Design the V-0 insulating body of a four-wire terminal, mounted flank to flank at 5.2 mm pitch on an IEC 60715 TH 35-7.5 rail and removable by screwdriver; 10.2 million a year. From the rail's middle (x) and back (height), it holds a copper bar 4.5 mm wide, reaching x ±31.3, underside at 18.2 (17.5 in the middle), contact walls up to 27.3, each with a tooth up to 27.6 that bites into the roof above it; four spring loops of 2.8 mm bore at x ±12.4 and ±22.7, height 28.4; and four release buttons with 3.7 x 3.6 mm heads, moving 2 mm down at x ±13.85 and ±24.15. Wires with collars up to 4.7 mm enter from above at x ±18.85 and ±29.15, jumper legs at x -2.4 and -7.4; a button may be shoved with 100 N and a wire pulled with 50 N, and 80 mm length and 42 mm height are available.

With a 4.5 mm bar in a 5.2 mm pitch there is room for one wall, not two. The body is therefore a tray with a 0.6 mm back, and the next block closes its open flank. The block at the row's open end has no such neighbour: an end cover, pegged into the three 1.8 mm holes, must shut that flank before the row is live.

It is injection moulded, the tool opening across the thin way. One slide from above forms funnels, button shafts and jumper shafts. Posts of 2.5 mm locate the spring loops, and a ledge at height 32.1 ends the buttons' stroke. Each funnel narrows to 3 x 2.9 mm to aim the wire; behind its mouth the wall is only about 0.4 mm.

The foot is part of the moulding: a fixed hook under one lip, and under the other a latch reaching 1.25 mm when relaxed and 1 mm once the lip has pressed it back, hung on legs 1.3 and 0.8 mm thick. Releasing it strains the thicker leg by about 4%, so the PA6 is unfilled. The latch's hold under a wire pull needs a test.

CAD program (CadQuery, mm):

```python
"""Housing."""

import cadquery as cq
from math import cos, radians, sin, tan

PITCH = 5.2
END, TOP, BOTTOM = 36.1, 36.8, 1.5
DRAFT, PLAY = 0.5, 0.1
SLOPE = tan(radians(DRAFT))
RAIL_H = 7.5
CLAMP_STEP = 10.3
CLAMPS = [(-1, CLAMP_STEP), (-1, 0), (1, 0), (1, CLAMP_STEP)]
ROOF = 30.3
CHAMBER_DEPTH, LEDGE = 4.6, 32.1  # the back wall, and the ledge that stops a button
CLAMP_Y = 2.55  # the middle of springs, buttons, test hole and jumper shafts
CHEEK_Y = 3.95  # a cheek on the back wall keeps the wire under the spring; its edge guides the button's nose
POST_X, POST_Y, POST_Z, POST_D = 12.4, 1.1, 28.5, 2.5
LEAD_IN = 0.15  # on the posts and round the chambers
ENTRY_X, ENTRY_Y = 18.85, 2.35
FUNNEL = [(ENTRY_X, ENTRY_Y, TOP, 5.05, 4.85), (ENTRY_X, ENTRY_Y, 30.2, 4.9, 4.72), (ENTRY_X, 2.5, 29.9, 4.4, 4.3), (18.8, 2.5, 29.4, 4.05, 3.95),
          (18.75, 2.45, 28.7, 3.55, 3), (18.65, 2.45, 27.5, 3.05, 2.95), (18.65, 2.45, 26.9, 3, 2.9)]
ENTRY_SLOT_W, ENTRY_SLOT_Z = 2.6, 30
BAR_T = 0.9
BAR_Z = 18.2
JOG = 0.7
CONTACT_X = 20.1
CONTACT_TOP = 27.3
SIDE_TOP = 26.8
PAD_H = 0.15
PAD_X = CONTACT_X - PAD_H
LIP_ROOM = 0.5
SEAT_X, SEAT_TOP = CONTACT_X + BAR_T - CLAMP_STEP, 24.3  # the wall that a spring's heel is hooked under
JUMPER_X = -4.9
JUMPER_STEP = 5
BUTTON_X, HEAD_L, HEAD_W, GUIDE_PLAY = 13.85, 3.7, 3.6, 0.15
STEM_L, STEM_W = 1.5, 2.7
STEM_WALL = BUTTON_X + HEAD_L / 2 + GUIDE_PLAY  # takes the spring's side thrust on the stem
SCALLOP, SCALLOP_R = 0.3, 3
NEST_X, NEST_R = 10.55, 2  # the wall behind a spring's loop
TEST_X = -10.65
TEST_HOLE = [(TEST_X, CLAMP_Y, TOP, 2.5, 2.15), (TEST_X, CLAMP_Y, 29.8, 2.35, 2.02), (-10.7, CLAMP_Y, 28.5, 0.8, 0.3)]
WELL_W, WELL_Z, SHAFT, SHAFT_Z = 7.6, 31.2, (8, 3.8), 20.1
SHAFT_RIB = (2 * JUMPER_STEP - SHAFT[0], 1.8)
PEAK, PEAK_STEP, PEAK_H, PEAK_TAPER = (1.5, 1.1), 3.4, 1.3, 12  # the ribs rise above the well's floor and part a jumper's way
SOCKET, SOCKET_Z = (2.2, 3), 13.8  # room for jumper legs under the bar
COVER_HOLES, COVER_HOLE_D, COVER_HOLE_DEPTH = [(-33.2, 19.2), (1.9, 31.9), (33.2, 19.2)], 1.8, 4
WEB_DEPTH, END_DEPTH, RIB_DEPTH, GROOVE_DEPTH = 1.9, 3.5, 2.2, 0.6
CORING_AT, CORING = (10.2, 33.6), (1.6, 2.8)  # from the back
MARK_AT, MARK_D, MARK_DEPTH = (3.4, 11.8), 4.2, 0.3
DISH_Z, DISH_R, DISH_DEPTH = 28.7, (1.1, 0.5), 0.15  # under the last wire entry
GRIP_Z, GRIP_R, GRIP_H, WAIST, WAIST_R = 18.2, 0.45, 0.25, 0.9, 27
GRIP_RIBS, GRIP_ARC = 7, 20
LEFT_GROOVES, LEFT_PITCH = 5, 1.6
FOOT_X, FOOT_Z, HOOK_X, LATCH_X = 17.55, 6.35, 16, -16.25  # DIN foot for IEC 60715 TH 35
LATCH_WEDGE = 0.45  # a slope in the latch's corner presses on the lip's edge; the latch is drawn relaxed, 0.25 into it
SHOULDER_X, SHOULDER_Y, SHOULDER_Z = (10.9, 12.5), 2.6, 6.5  # reaches into the rail's trough and takes the push of levering
SHOULDER_ROOT = RAIL_H + 0.5
LATCH_ROOT = 13.8
MID_Z = BAR_Z - JOG
END_MARKER = [(END, 30.3, 0.2), (35.5, 30.3, 0.2), (35.4, 29.7, 0.2), (34.7, 29.8, 0.4), (33.7, 35.9, 0.3), (35.1, 35.9, 0.2), (35.1, TOP, 0.3)]
TOP_MARKER = [(9.8, TOP, 0.2), (9.6, 35.7, 0.2), (8, 35.7, 0.4), (8.1, 34.9, 0.3), (8.6, 33.8, 0.4), (1.5, 33.8, 0.4), (2, 34.9, 0.3),
              (2.1, 35.7, 0.4), (0.5, 35.7, 0.2), (0.3, 36.4, 0.2), (-0.4, 36.4, 0.2)]
WELL = [(JUMPER_X + WELL_W / 2, 35.3, 0.5), (JUMPER_X + WELL_W / 2, WELL_Z, 0), (JUMPER_X - WELL_W / 2, WELL_Z, 0),
        (JUMPER_X - WELL_W / 2, 35.8, 0.5), (-9.2, TOP, 0.2)]
SHOULDER = [(SHOULDER_X[0], SHOULDER_ROOT, 0), (SHOULDER_X[0], SHOULDER_Z, 0.2), (SHOULDER_X[1], SHOULDER_Z, 0.2),
            (SHOULDER_X[1], SHOULDER_ROOT, 0)]
FOOT = [(-END, 14.4, 0.6), (-32.6, 14.4, 0.4), (-32.9, 3.1, 0.6), (-34.8, 3.1, 0.5), (-34.4, 5.3, 0.5), (-35.8, 5.3, 0.6), (-END, 3.5, 1),
        (-END, BOTTOM, 0.4), (-18.1, BOTTOM, 0.8), (LATCH_X, 5.9, 0.3), (LATCH_X, FOOT_Z, 0.1), (LATCH_WEDGE - FOOT_X, FOOT_Z, 0),
        (-FOOT_X, FOOT_Z + LATCH_WEDGE, 0), (-17.7, 7.7, 1), (-16.3, LATCH_ROOT, 0.7), (-14.3, LATCH_ROOT, 0.7), (-16, RAIL_H, 0.3),
        (FOOT_X, RAIL_H, 0), (FOOT_X, FOOT_Z, 0),
        (HOOK_X, FOOT_Z - 0.2, 0.3), (16.3, 3.8, 3), (17.4, BOTTOM, 1), (19.6, BOTTOM, 2), (END, 10.1, 1.2)]
LATCH_WINDOW = [(-31.8, LATCH_ROOT, 0.4), (-32.1, 3, 0.4), (-19.2, 3, 0.4), (-19, 7.8, 2), (-17.6, LATCH_ROOT, 0.8)]
WEB = [(-35, 16.8, 0.2), (-35, 15.2, 0.2), (-12.9, 15, 1.2), (-14.7, 8.4, 0.2), (18.7, 8.4, 0.6), (18.7, 5.6, 0.8), (17.1, 5.4, 0.3),
       (17.3, 4, 2), (18.1, 2.4, 0.6), (19.4, 2.4, 1), (35.2, 10.7, 0.8), (35, 12.6, 2), (34.3, 15, 2), (34.3, 16.8, 0.3), (11.5, 16.8, 0.3),
       (11.2, 15.5, 0.5), (-0.3, 15.5, 0.2), (-0.3, 12.8, 1), (-9.5, 12.8, 1), (-9.8, 16.8, 0.2)]
WEB_PADS, WEB_PAD_R = [(22.7, 16.9), (34.5, 15)], 0.7
END_POCKET = [(32.25, 36.1, 0.2), (32.25, 29.6, 1), (32, 28.6, 1), (32, 21, 0.3), (34.4, 21, 0.4), (35.3, 25.3, 2), (35.3, 28.8, 0.4),
              (34, 29.3, 0.8), (33.05, 36.1, 0.2)]
END_RIB = [(33.3, 21.7, 0.3), (33.9, 23, 0.5), (33.7, 24.6, 0.3), (32.7, 23.4, 0.5)]
POST_TAIL = [(11.7, 27.8, 0), (12.5, 26.4, 1), (12.5, 23.8, 0.35), (13.3, 23.8, 0.35), (13.3, POST_Z, 0)]
CHAMBER = [(SEAT_X - BAR_T - 2 * PLAY, BAR_Z, 0), (CONTACT_X + BAR_T + PLAY, BAR_Z, 0.4), (CONTACT_X + BAR_T + PLAY, CONTACT_TOP + PLAY, 0.15),
           (CONTACT_X - LIP_ROOM, CONTACT_TOP + PLAY, 0), (CONTACT_X - LIP_ROOM, SIDE_TOP + 2 * PLAY, 0), (STEM_WALL, SIDE_TOP + 2 * PLAY, 0),
           (STEM_WALL, ROOF, 0), (NEST_X, ROOF, NEST_R), (NEST_X, SEAT_TOP + PLAY, 0), (SEAT_X - BAR_T - 2 * PLAY, SEAT_TOP + PLAY, 0)]
CHEEK = [(STEM_WALL, BAR_Z + BAR_T + 2 * PLAY, 0), (PAD_X - PLAY, BAR_Z + BAR_T + 2 * PLAY, 0), (PAD_X - PLAY, POST_Z, 0), (STEM_WALL, POST_Z, 0)]
# both ends of the slot run on into the chambers
BAR_SLOT = [(-12.2, SHAFT_Z, 0), (-12.2, BAR_Z + JOG, 0), (-10.2, MID_Z, 0), (-0.2, MID_Z, 0), (-0.2, 16.4, 0.2), (10.2, 16.4, 0.3),
            (12.2, 20, 0), (12.2, SEAT_TOP + PLAY, 0), (9.6, SEAT_TOP + PLAY, 0), (9.6, 29.4, 2.5), (11.3, 31.4, 0.3), (3.5, 31.4, 0.3),
            (2.8, 30.1, 1.2), (0.3, 30.1, 0.2),
            (0.3, MID_Z + BAR_T + 2 * PLAY, 0.2), (-0.9, MID_Z + BAR_T + 2 * PLAY, 0.2), (-0.9, SHAFT_Z, 0)]
KEYHOLE = [(JUMPER_X - 0.4, BAR_Z, 0), (JUMPER_X - 0.6, 13.9, 0.5), (JUMPER_X + 0.6, 13.9, 0.5), (JUMPER_X + 0.4, BAR_Z, 0)]
CENTRE_RIB = [(3.1, 21.6, 0.2), (3.1, 20.2, 0.6), (6.7, 20.2, 0.6), (6.7, 28.4, 0.3), (5.8, 28.4, 0.3), (5.8, 21, 0.2), (3.9, 21, 0.2), (3.8, 21.6, 0.2)]
LOW_RIBS = [((6.25, 29.7), (0.7, 4)), ((8.2, 26.2), (3.6, 0.8)), ((4.7, 20.6), (9.4, 0.7))]  # middle, size
TEST_GROOVE = [(-10.9, 36.2, 0.2), (-10.9, 30.8, 0.5), (-9.3, 28.6, 0.15), (-9.3, 29.8, 0.3), (-10, 30.9, 0.5), (-10, 36.2, 0.2)]
SHAFT_GROOVE_Z, SHAFT_GROOVE = 25.7, (0.8, 7)


def mirrored(corners):
    return [(-x, z, r) for x, z, r in reversed(corners)]


def rectangle(x, z, width, height, radius=0):
    """The corners of a rectangle round its middle."""
    return [(x + i * width / 2, z + j * height / 2, radius) for i, j in ((-1, -1), (1, -1), (1, 1), (-1, 1))]


def at_depth(y):
    return cq.Workplane("XZ", origin=(0, y, 0))


def at_height(z):
    return cq.Workplane("XY", origin=(0, 0, z))


def outline(sketch, corners, inset=0):
    """A wire from anticlockwise corners (x, z, radius), drawn in by the inset."""
    points = [cq.Vector(x, z) for x, z, r in corners]
    for i, point in enumerate(points):
        back = (points[i - 1] - point).normalized()
        ahead = (points[(i + 1) % len(points)] - point).normalized()
        middle = (back + ahead).normalized()
        half = back.getAngle(ahead) / 2
        side = 1 if ahead.cross(back).z > 0 else -1  # -1 in a re-entrant corner
        corner = point + middle * (side * inset / sin(half))
        radius = corners[i][2] and corners[i][2] - side * inset
        start = corner + back * (radius / tan(half))
        sketch = sketch.lineTo(start.x, start.y) if i else sketch.moveTo(start.x, start.y)
        if radius:
            sketch = sketch.threePointArc(corner + middle * (radius / sin(half) - radius), corner + ahead * (radius / tan(half)))
    return sketch.close().val()


def prism(corners, sections, level=at_depth):
    """Joins outlines of the same corners at sections (depth, inset)."""
    wires = [outline(level(depth), corners, inset) for depth, inset in sections]
    return cq.Workplane(obj=cq.Solid.makeLoft(wires, True))


def drafted(corners, start, end, level=at_depth, draft=DRAFT):
    """A prism with the mould's draft: it narrows from start to end."""
    return prism(corners, [(start, 0), (end, abs(end - start) * tan(radians(draft)))], level)


def peg(x, z, radius, start, end, level=at_depth, draft=DRAFT):
    """A round prism with the mould's draft."""
    plane = level(start).plane
    way = level(end).plane.origin - plane.origin
    tip = radius - way.Length * tan(radians(draft))
    return cq.Workplane(obj=cq.Solid.makeCone(radius, tip, way.Length, plane.toWorldCoords((x, z)), way))


def passage(ovals, turn=0):
    """Lofts a passage through ovals (x, y, z, length, width)."""
    wires = [cq.Workplane("XY", origin=(x, y, z)).slot2D(length, width, turn).val() for x, y, z, length, width in ovals]
    return cq.Workplane(obj=cq.Solid.makeLoft(wires, True))


def at_clamps(part):
    """Repeats a part for all four clamps."""
    return part.union(part.translate((CLAMP_STEP, 0, 0))).mirror("YZ", union=True)


def housing_blank():
    """The housing's outside, with foot, marker grooves and ribbed grips."""
    blank = drafted(FOOT + END_MARKER + TOP_MARKER + WELL + mirrored(END_MARKER), 0, PITCH)
    # the shoulder stands back from the open side
    blank = blank.union(prism(SHOULDER, [(SHOULDER_Y, SHOULDER_Y * SLOPE), (PITCH, PITCH * SLOPE)]))
    waist_x = END - WAIST + WAIST_R
    blank = blank.cut(peg(waist_x, GRIP_Z, WAIST_R, 0, PITCH, draft=-DRAFT))
    reach = WAIST_R + GRIP_R - GRIP_H
    for i in range(GRIP_RIBS):
        angle = radians(180 - GRIP_ARC / 2 + i * GRIP_ARC / (GRIP_RIBS - 1))
        blank = blank.union(peg(waist_x + reach * cos(angle), GRIP_Z + reach * sin(angle), GRIP_R, 0, PITCH))
    for i in range(LEFT_GROOVES):
        z = GRIP_Z + LEFT_PITCH * (1 + i - (LEFT_GROOVES - 1) / 2)
        blank = blank.cut(peg(GRIP_H - END - GRIP_R, z, GRIP_R, 0, PITCH, draft=-DRAFT))
    blank = blank.cut(drafted(WEB, PITCH, PITCH - WEB_DEPTH))  # the web is cored from the back too
    blank = blank.cut(drafted(rectangle(*CORING_AT, *CORING, 0.5), PITCH, PITCH - END_DEPTH))
    peaks = (
        cq.Workplane("XY", origin=(JUMPER_X, CLAMP_Y, WELL_Z - PLAY))
        .rarray(1, PEAK_STEP, 1, 2)
        .rect(*PEAK)
        .extrude(PEAK_H, taper=PEAK_TAPER)
    )
    return blank.union(peaks)


def housing_shafts():
    """All that opens upward: wire entries, button guides, test hole and jumper shafts."""
    guide = drafted(rectangle(BUTTON_X, CLAMP_Y, HEAD_L + 2 * GUIDE_PLAY, HEAD_W + 2 * GUIDE_PLAY), TOP, LEDGE, at_height)
    guide = guide.cut(peg(BUTTON_X + SCALLOP - HEAD_L / 2 - SCALLOP_R, CLAMP_Y, SCALLOP_R - GUIDE_PLAY, TOP, LEDGE, at_height, -DRAFT))
    stem = cq.Workplane("XY", origin=(BUTTON_X + (HEAD_L - STEM_L - PLAY) / 2, CLAMP_Y, (ROOF + LEDGE) / 2)).box(
        STEM_L + 2 * GUIDE_PLAY, STEM_W + 2 * GUIDE_PLAY, LEDGE - ROOF + 2 * PLAY)
    shafts = at_clamps(guide.union(stem).union(passage(FUNNEL)))
    shafts = shafts.union(passage(TEST_HOLE, turn=90))
    jumper = drafted(rectangle(JUMPER_X, CLAMP_Y, *SHAFT), TOP, SHAFT_Z - PLAY, at_height)
    for side in (-1, 1):
        rib = rectangle(JUMPER_X, CLAMP_Y + side * SHAFT[1] / 2, *SHAFT_RIB, 0.5)
        jumper = jumper.cut(drafted(rib, TOP, SHAFT_Z - PLAY, at_height, -DRAFT))
    for side in (-1, 1):
        socket = rectangle(JUMPER_X + side * JUMPER_STEP / 2, CLAMP_Y, *SOCKET)
        jumper = jumper.union(drafted(socket, SHAFT_Z, SOCKET_Z, at_height))
    return shafts.union(jumper)


def housing_posts():
    """A post locates each spring's loop; its tail catches a leg that is forced too far."""
    post = peg(POST_X, POST_Z, POST_D / 2, CHAMBER_DEPTH, POST_Y).edges("<Y").chamfer(LEAD_IN)
    height = CHAMBER_DEPTH - POST_Y
    tail = prism(POST_TAIL, [(CHAMBER_DEPTH, 0), (POST_Y + LEAD_IN, (height - LEAD_IN) * SLOPE), (POST_Y, height * SLOPE + LEAD_IN)])
    return at_clamps(post.union(tail))


housing = housing_blank()

chamber_sections = [(0, -LEAD_IN), (LEAD_IN, LEAD_IN * SLOPE), (CHAMBER_DEPTH, CHAMBER_DEPTH * SLOPE)]
housing = housing.cut(at_clamps(prism(CHAMBER, chamber_sections)))
housing = housing.cut(prism(BAR_SLOT, chamber_sections))
housing = housing.cut(prism(KEYHOLE, chamber_sections))
housing = housing.union(at_clamps(drafted(CHEEK, CHAMBER_DEPTH, CHEEK_Y)))

housing = housing.cut(drafted(LATCH_WINDOW, 0, PITCH))

web = drafted(WEB, 0, WEB_DEPTH)
for x, z in WEB_PADS:
    web = web.cut(peg(x, z, WEB_PAD_R, 0, WEB_DEPTH, draft=-DRAFT))
housing = housing.cut(web)
housing = housing.cut(peg(*MARK_AT, MARK_D / 2, WEB_DEPTH, WEB_DEPTH + MARK_DEPTH))

dish = cq.Solid.makeCone(*DISH_R, DISH_DEPTH, cq.Vector(ENTRY_X + CLAMP_STEP, 0, DISH_Z), cq.Vector(0, 1, 0))
housing = housing.cut(cq.Workplane(obj=dish))

housing = housing.cut(drafted(END_POCKET, 0, END_DEPTH).mirror("YZ", union=True))
for x, z in COVER_HOLES:  # for an end cover's pegs
    housing = housing.cut(peg(x, z, COVER_HOLE_D / 2, 0, COVER_HOLE_DEPTH))

grooves = [TEST_GROOVE, rectangle(JUMPER_X, SHAFT_GROOVE_Z, *SHAFT_GROOVE)]
for side, step in CLAMPS:
    grooves.append(rectangle(side * (ENTRY_X + step), TOP, ENTRY_SLOT_W, 2 * (TOP - ENTRY_SLOT_Z), 1))
for groove in grooves:
    housing = housing.cut(drafted(groove, 0, GROOVE_DEPTH))

housing = housing.cut(housing_shafts())
housing = housing.union(housing_posts())

housing = housing.union(drafted(CENTRE_RIB, CHAMBER_DEPTH, PLAY))
for middle, size in LOW_RIBS:
    housing = housing.union(drafted(rectangle(*middle, *size), CHAMBER_DEPTH, RIB_DEPTH))
housing = housing.union(drafted(END_RIB, END_DEPTH, PLAY).mirror("YZ", union=True))

result = housing
```
